This end piece joins a wafer carrier's slotted bars to the bearing bars on which it stands on a tool stage. Coordinates are x from the centre plane and z up from the bench, mirrored left and right.

Inner face: slotted bars, 13 × 30 mm in section, with M2 threads at x/z 98.1/197.5, 98.1/152.5, 98.1/142.5, 98.1/99.5, 98.1/89.5, 71.4/47.7 and 64.3/40.6. The last two belong to a bar lying at 45°. Side rod, M2: 101.6/72.9. Foot rod, M1.6: 59/2.5. Caps overhang by 3 mm and rest on it at z 209.5, x 91.6 outward.

Outer face: bearing bars 4 mm wide and 6 mm high. One runs from 91.6/191.5 to 61.6/139.5, with M2 threads at 78.1/168.1 and 65.1/145.6. The other is upright at x 59, z 25 to 135, threaded at z 125 and 55. No fastener may stand beyond these bars.

The loaded carrier weighs 33 N and also stands on this piece at z 0. Expect 550 °C and wet cleaning. Yearly need: 300.

Flat 316L plate, laser cut and drilled, suits a piece that is all outline and holes. The caps' overhang fixes it at 3 mm.

Uprights and slopes 13 mm wide back the slotted bars, with a tie between the slopes and a 5 mm leg on each side. The outer bars need backing where that outline has none, so a brace leaves each upright at 30° to it, follows the slanted bar inward, then drops along the upright bar to the slope above the leg. At 6 mm wide it supports the whole 4 mm bar and leaves 0.65 mm beside a 4.7 mm countersink. The rest stays open for gas and liquid.

Holes for the slotted bars and rods are countersunk from outside. The eight for the bearing bars are countersunk from inside, so their screws pull the bars onto the plate and stay below the bearing faces. The feet take M1.6 screws, whose 3.2 mm countersinks fit the slim legs.

The model, in FreeCAD:

```python
"""Rear frame. Carries the bearing bars: slanted ribs and upright rails.

Built flat, with its outer face on top at z = 0; y is the height above the bench.
"""

from math import cos, radians, sin, tan
import FreeCAD as App
import Part
from FreeCAD import Vector

WAFER_Z = 112
SLOTS, PITCH = 25, 6.35
END_TO_SLOT = 25.4  # from the bearing bars' outer faces to the middle of slot 1
FLOOR_X = 101.6
SLOT_DEPTH = 10
SLOT_SPAN = (SLOTS - 1) * PITCH
LENGTH, HEIGHT = SLOT_SPAN + 2 * END_TO_SLOT, 215.5
CLEAR_D = 2.4
SINK_D = 4.7
TOE_CLEAR_D = 1.8
TOE_SINK_D = 3.2
FLANGE_T = 6
NOSE = 6
FRAME_T = 3
COMB_W = 30
COMB_T = 13
COMB_SCREWS, TOP_COMB_SCREWS = (-5, 5), (-3,)  # from the middle of each slotted bar's 30 mm width
TIP_X = FLOOR_X - SLOT_DEPTH
BACK_X = TIP_X + COMB_T
TOP_Z, COMB_STEP = HEIGHT - COMB_W / 2, 53
SLOPE, SLOPE_R = 45, 89.5
TIE_Z0, TIE_Z1 = 20, 33
LEG_X, LEG_W = 59, 5
CORNER_R, LEG_ROOT_R, TOE_R = 3, 5, 2
UPRIGHT_Z = HEIGHT - FLANGE_T
ROD_INSET = 3
BRACE_Z, BRACE_W, BRACE_ANGLE, BRACE_R = 191.5, 6, 60, 1
RIB_SCREWS = (27, 53)
RAIL_SCREWS = (10, 80)

X_AXIS, Y_AXIS, Z_AXIS = Vector(1, 0, 0), Vector(0, 1, 0), Vector(0, 0, 1)


def slope_x(radius, z):
    """Half width at height z of the sloping edge that passes the wafers' axis at this radius."""
    return (radius - (WAFER_Z - z) * sin(radians(SLOPE))) / cos(radians(SLOPE))


def slope_z(radius, x):
    """Height of that edge at half width x."""
    return WAFER_Z - (radius - x * cos(radians(SLOPE))) / sin(radians(SLOPE))


def brace_z(x):
    """Height of a brace's middle at half width x."""
    return BRACE_Z + (x - TIP_X) * tan(radians(BRACE_ANGLE))


def pos(x=0, y=0, z=0):
    return App.Placement(Vector(x, y, z), App.Rotation())


def rot(axis, angle):
    return App.Placement(Vector(), App.Rotation(axis, angle))


TURNS = [rot(Z_AXIS, 0), rot(Z_AXIS, 180)]
PIN_SIDE, HOLE_SIDE = [turn * pos(TIP_X, 0, TOP_Z) for turn in TURNS]
COMB_PLACES = [turn * place for turn in TURNS for place in (
    pos(TIP_X, 0, TOP_Z - COMB_STEP), pos(TIP_X, 0, TOP_Z - 2 * COMB_STEP) * rot(X_AXIS, 180))]
SUPPORT_PLACES = [turn * pos(z=WAFER_Z) * rot(Y_AXIS, SLOPE) * pos(x=SLOPE_R) for turn in TURNS]
KNEE_X = BACK_X - ROD_INSET
SIDE_ROD_PLACES = [pos(x, 0, slope_z(SLOPE_R + COMB_T - ROD_INSET, KNEE_X)) for x in (KNEE_X, -KNEE_X)]
FOOT_ROD_PLACES = [pos(x, 0, LEG_W / 2) for x in (LEG_X, -LEG_X)]
H_BAR = pos(y=(LENGTH - NOSE) / 2)
RIB_PLACES = [H_BAR * turn * pos(TIP_X, 0, BRACE_Z) * rot(Y_AXIS, 180 - BRACE_ANGLE) for turn in TURNS]
RAIL_PLACES = [H_BAR * turn * pos(LEG_X, 0, brace_z(LEG_X)) * rot(Y_AXIS, 90) for turn in TURNS]


def in_frame(places):
    return [(place.Base.x, place.Base.z) for place in places]


FRAME_HOLES = in_frame(
    [side * pos(COMB_T / 2, 0, z) for side in (PIN_SIDE, HOLE_SIDE) for z in TOP_COMB_SCREWS]
    + [place * pos(COMB_T / 2, 0, z) for place in COMB_PLACES + SUPPORT_PLACES for z in COMB_SCREWS]
    + SIDE_ROD_PLACES)
TOE_HOLES = in_frame(FOOT_ROD_PLACES)
BRACE_MOUTHS = in_frame(
    [place * pos(x=x) for place in RIB_PLACES for x in RIB_SCREWS]
    + [place * pos(x=x) for place in RAIL_PLACES for x in RAIL_SCREWS])


def rounded_polygon(corners):
    """Face with these corners (x, y, radius)."""
    points = [Vector(x, y, 0) for x, y, _ in corners]
    bends = []  # start, middle, end
    for i, (_, _, radius) in enumerate(corners):
        corner = points[i]
        back = (points[i - 1] - corner).normalize()
        ahead = (points[(i + 1) % len(points)] - corner).normalize()
        half = back.getAngle(ahead) / 2
        bends.append((
            corner + back * (radius / tan(half)),
            corner + (back + ahead).normalize() * (radius / sin(half) - radius),
            corner + ahead * (radius / tan(half))))
    edges = []
    for i, (start, middle, end) in enumerate(bends):
        if corners[i][2]:
            edges.append(Part.Arc(start, middle, end).toShape())
        edges.append(Part.LineSegment(end, bends[(i + 1) % len(bends)][0]).toShape())
    return Part.Face(Part.Wire(edges))


def frame_outline():
    """Uprights, slopes, tie and legs, without the braces."""
    outer_r, leg_in, leg_out = SLOPE_R + COMB_T, LEG_X - LEG_W / 2, LEG_X + LEG_W / 2
    corners = [  # x, z, radius
        (leg_in, TIE_Z0, LEG_ROOT_R), (leg_in, 0, TOE_R), (leg_out, 0, TOE_R),
        (leg_out, slope_z(outer_r, leg_out), CORNER_R), (BACK_X, slope_z(outer_r, BACK_X), CORNER_R),
        (BACK_X, UPRIGHT_Z, 0), (TIP_X, UPRIGHT_Z, 0),
        (TIP_X, slope_z(SLOPE_R, TIP_X), CORNER_R), (slope_x(SLOPE_R, TIE_Z1), TIE_Z1, CORNER_R)]
    corners += [(-x, z, radius) for x, z, radius in reversed(corners)]
    return rounded_polygon(corners)


def countersunk_hole(mouth, direction, clear_d, sink_d):
    """Cutter for a through hole with a 90 degree countersink at its mouth."""
    sink_depth = (sink_d - clear_d) / 2
    sink = Part.makeCone(sink_d / 2, clear_d / 2, sink_depth, mouth, direction)
    hole = Part.makeCylinder(clear_d / 2, FRAME_T, mouth + direction * sink_depth, direction)
    return sink.fuse(hole)


outline = frame_outline()

# brace: up from the slope, then slanting into the upright
brace_in, brace_out, brace_end = LEG_X - BRACE_W / 2, LEG_X + BRACE_W / 2, TIP_X + COMB_T / 2
rise = BRACE_W / 2 / cos(radians(BRACE_ANGLE))
brace_points = [Vector(x, z, 0) for x, z in (
    (brace_in, TIE_Z1), (brace_out, TIE_Z1), (brace_out, brace_z(brace_out) - rise),
    (brace_end, brace_z(brace_end) - rise), (brace_end, brace_z(brace_end) + rise),
    (brace_in, brace_z(brace_in) + rise))]
thickness = Vector(0, 0, -FRAME_T)
brace = Part.Face(Part.makePolygon(brace_points + brace_points[:1])).extrude(thickness)

frame = outline.extrude(thickness).multiFuse([brace, brace.mirror(Vector(), X_AXIS)]).removeSplitter()
crotches = [e for e in frame.Edges if e.BoundBox.ZLength > FRAME_T / 2
            and all(e.distToShape(old)[0] > BRACE_R for old in outline.Vertexes)]
frame = frame.makeFillet(BRACE_R, crotches)

holes = [countersunk_hole(Vector(x, y, 0), -Z_AXIS, CLEAR_D, SINK_D) for x, y in FRAME_HOLES]
holes += [countersunk_hole(Vector(x, y, -FRAME_T), Z_AXIS, CLEAR_D, SINK_D) for x, y in BRACE_MOUTHS]
holes += [countersunk_hole(Vector(x, y, 0), -Z_AXIS, TOE_CLEAR_D, TOE_SINK_D) for x, y in TOE_HOLES]

result = frame.cut(holes)
Part.show(result)
```
